Changing the bit of a cordless edge router means turning this nut with a 17 mm spanner at 10 N·m, so that it drives a slit steel collet into the spindle's taper and, when undone, draws it out again. From the spindle's nose outward, the collet has a shoulder 11.6 mm in diameter at 2.4 mm, then a 10 mm neck 1.8 mm long and a 10.8 mm bead that can be squeezed together to pass a smaller hole; from the nose inward, the spindle carries 9.5 mm of M14 x 1 thread, and the nut needs 1.5 mm of further travel for clamping. It spins at up to 13,000 rpm in wood dust and dips into a 39.7 mm opening of the base; 50,000 are needed each year.

The nut has to push and pull the same collet, so its outer end is a lip 1.6 mm thick with a 10.2 mm hole. The lip sits in the collet's neck: its inner face pushes the shoulder, and its outer face catches the bead by 0.3 mm all round.

At 10 N·m the push is 10/(0.2 x 0.014) = 3,570 N. It bends the lip over about 1.7 mm, which as a simple cantilever gives 3,570 x 1.7/(45 x 0.43) = 310 MPa. The nut is therefore made of 23MnB4 and hardened. Cold heading forms the hexagon cheaply at this number, and the inside is turned.

The M14 x 1 thread is 8.4 mm long and ends in a 2 mm wide undercut of 14.3 mm diameter, so the tool can run out before the lip. The nut is 12 mm high, which leaves the 1.5 mm of thread needed for clamping. Its hexagon is 17 mm across flats with 7.5 mm of full height for the spanner, and its outer end is round.

The model, in FreeCAD:

```python
"""Collet nut. Its outer end lies at z = 0, 4 mm outside the spindle's nose before clamping; z runs inward."""

import math
import FreeCAD as App
import Part
from FreeCAD import Vector

NOSE_D = 14
COLLET_NUT_H = 12
COLLET_NUT_AF = 17
NUT_LIP_D, NUT_LIP_T, UNDERCUT_D, UNDERCUT_W = 10.2, 1.6, 14.3, 2


def turned(profile):
    points = [Vector(r, 0, z) for r, z in profile]
    face = Part.Face(Part.makePolygon(points + points[:1]))
    return face.revolve(Vector(0, 0, 0), Vector(0, 0, 1), 360)


def collet_nut_outside():
    flat, corner = COLLET_NUT_AF / 2, COLLET_NUT_AF / 2 / math.cos(math.pi / 6)
    return [(flat - 0.8, 0), (flat, 0.8), (flat, 3.5), (corner, 4.5), (corner, COLLET_NUT_H)]


corner = COLLET_NUT_AF / 2 / math.cos(math.pi / 6)
points = [
    Vector(corner * math.cos(i * math.pi / 3), corner * math.sin(i * math.pi / 3), 0)
    for i in range(6)
]
hexagon = Part.Face(Part.makePolygon(points + points[:1]))
nut = hexagon.extrude(Vector(0, 0, COLLET_NUT_H))
nut = nut.common(turned([(0, 0), *[(r + 0.01, z) for r, z in collet_nut_outside()], (0, COLLET_NUT_H)]))

nut = nut.cut(Part.makeCylinder(NUT_LIP_D / 2, COLLET_NUT_H + 2, Vector(0, 0, -1)))
nut = nut.cut(Part.makeCylinder(NOSE_D / 2, COLLET_NUT_H - NUT_LIP_T + 1, Vector(0, 0, NUT_LIP_T)))
nut = nut.cut(Part.makeCylinder(UNDERCUT_D / 2, UNDERCUT_W, Vector(0, 0, NUT_LIP_T)))

result = nut.removeSplitter()
Part.show(result)
```
